Please design the right-hand side wall of our hospital crash cart. Datum: the base's upper face at mid-depth, y to the rear, z up.

The wall stands on the base between two ribs 4.6 mm apart. Its front and rear edges run in column grooves 4.4 mm wide, whose bottoms are at y ±186. A steel deck 2 mm thick lies across the top with its underside at z 714; it has two slots, 4.6 x 32 mm, centred at y ±70, and at least 10 mm free above it. The wall is slid down the grooves before the deck goes on.

Two waste bins hang outside on brackets. Each bracket has two M5 screws, at y ±59 and ±119, z 199, and carries 3 kg about 90 mm out. Knees and beds knock the wall, and it is wiped daily with disinfectant. We need 3,000 a year.

The wall is flat and held on all sides, so it can be cut from ABS sheet with no tool of its own. Sheet 4 mm thick leaves 0.4 mm in the grooves. A width of 371 mm leaves 0.5 mm at each groove bottom, and a height of 713.2 mm leaves 0.8 mm under the deck, so the deck bears on the columns and not on the plastic.

The top edge has no groove. Two tabs, 30 mm wide, stand up through the deck's slots and keep that edge from bowing in or out. They end 6 mm above the deck's underside, so they pass right through its 2 mm.

Four 5.5 mm holes take the bracket screws. A full bin pulls with 30 N x 90 mm = 2.7 N m on its bracket, so the nuts inside need washers to spread the load on the ABS. The outer corners are rounded by 3 mm. The four inside corners, where the tabs meet the top edge, have a radius of 1.5 mm: if they were sharp, a knock could start a crack there, and a router couldn't cut them so. At the deck's underside that still leaves 0.8 mm to each end of the slots.

The model, in OpenSCAD:

```openscad
/* Right panel, drawn lying flat: x is the brief's y, y is the height above the floor
   (the base's upper face, the brief's z 0, is at 183), and z runs outward from the inner face. */

$fn = 96;
eps = 0.01;

PANEL = 4;
SIDES = [-1, 1];
COL = 40;
COL_Y = 200;
BASE_Z = 183;  // foot and head of the columns
DECK_Z = 897;
GROOVE_DEEP = 6;
PANEL_PLAY = 0.8;
TAB_Y = 70;
TAB_W = 30;
TAB_ROOT_R = 1.5;  // inside corners, where the tabs meet the top edge
RAIL_UP = 45;
HANGER_FIX = [for (s = SIDES) [s * 30, -RAIL_UP - 19]];
BIN_Z = 446;
BIN_Y = 89;

// A rounded rectangle of half sizes x and y.
module pad(x, y, r, at = [0, 0]) {
    translate(at)
        offset(r = r)
            square([2 * (x - r), 2 * (y - r)], center = true);
}

// The outline of a flat piece between x[0], x[1] and y[0], y[1].
module plate(x, y, r = 3) {
    pad((x[1] - x[0]) / 2, (y[1] - y[0]) / 2, r, [(x[0] + x[1]) / 2, (y[0] + y[1]) / 2]);
}

SIDE_PANEL = [for (s = SIDES) s * (COL_Y - COL / 2 + GROOVE_DEEP - 0.5)];

module hanger_holes(places) {
    for (p = places, f = HANGER_FIX)
        translate([p[0] + f[0], p[1] + f[1], -eps])
            cylinder(d = 5.5, h = PANEL + 2 * eps);
}

top = DECK_Z - PANEL_PLAY;

difference() {
    linear_extrude(PANEL)
        // round the inside corners at the tabs' roots
        offset(r = -TAB_ROOT_R) offset(delta = TAB_ROOT_R)
            union() {
                plate(SIDE_PANEL, [BASE_Z, top]);
                for (s = SIDES)
                    pad(TAB_W / 2, 6, 3, [s * TAB_Y, DECK_Z]);
            }
    hanger_holes([for (s = SIDES) [s * BIN_Y, BIN_Z]]);
}
```
